Each vacuum pump has two identical outlet valves, and I need the flap for them. It lets gas out of a 6 mm port in a flat, machined iron face, then shuts the port again under a pool of oil.

Measure from the port's centre:
- Two M4 screws stand on one line, at 33 and 41 mm.
- A steel stop clamps the flap from 27 to 45 mm. From 27 mm it slopes up over the port at 5°.
- Neighbours leave 6.5 mm beyond the port, 45.5 mm on the screw side and 5.5 mm to each side of the line.

The flap opens up to 47 times a second in mineral oil at about 80 °C. When shut, it may carry 1 bar across the port. Our vibratory deburring trough bends anything longer than 150 times its thickness. We need 6,000 a year.

At 47 openings a second the flap should be light and have no hinge. I make it a single strip of spring steel, laser cut, deburred by hand and oiled.

The stop lets it rise 27 × tan 5° = 2.4 mm over the port. At 0.3 mm thick, the bending stress is about 3 × 206,000 × 0.3 × 2.4 / (2 × 27²) = 305 MPa, which is modest for spring steel. The neck is 6 mm wide, so about 1 N lifts it fully. Its corners have a 0.9 mm radius, because a sharp notch there would start a fatigue crack.

The round head is 10 mm across and laps the port by 2 mm all round. The screw holes are 4.1 mm, which lets the head swing by about 1.2 mm at most, as M4 threads run a little under 4 mm. Holes of 4.5 mm would let it swing 2.3 mm or more and uncover the port. Even with 4.1 mm holes, a head that sits more than 0.5 mm off the line passes the 5.5 mm that the neighbours leave, so it must be centred over the port before the screws are tightened.

The reed is 50 mm long, or 167 times its thickness, so it must stay out of the trough. A burr from the laser would hold it off the port and could start a crack, so I have both faces stoned flat and the edges smoothed by hand before it is oiled.

The model, in build123d:

```python
"""Reed. The port's centre is at x = -12, and the screws lie toward +x."""

from build123d import *

PORT_U = 12
REED_SCREWS = (21, 29)
REED_W = 10
REED_T = 0.3  # too thin for the trough, so it is deburred by hand
REED_ROOT = 15
REED_END = 33
REED_HOLE = 4.1  # close on the two screws, which keep the reed's head over its port
CUT = Mode.SUBTRACT

with BuildPart() as reed:
    with BuildSketch() as outline:
        with Locations(((REED_ROOT + REED_END) / 2, 0)):
            Rectangle(REED_END - REED_ROOT, REED_W)
        with Locations((-PORT_U, 0)):
            Circle(REED_W / 2)
            Rectangle(REED_END, 6, align=(Align.MIN, Align.CENTER))
        fillet(outline.vertices(), 0.9)
        with Locations(*[(u, 0) for u in REED_SCREWS]):
            Circle(REED_HOLE / 2, mode=CUT)
    extrude(amount=REED_T)

result = reed.part
```
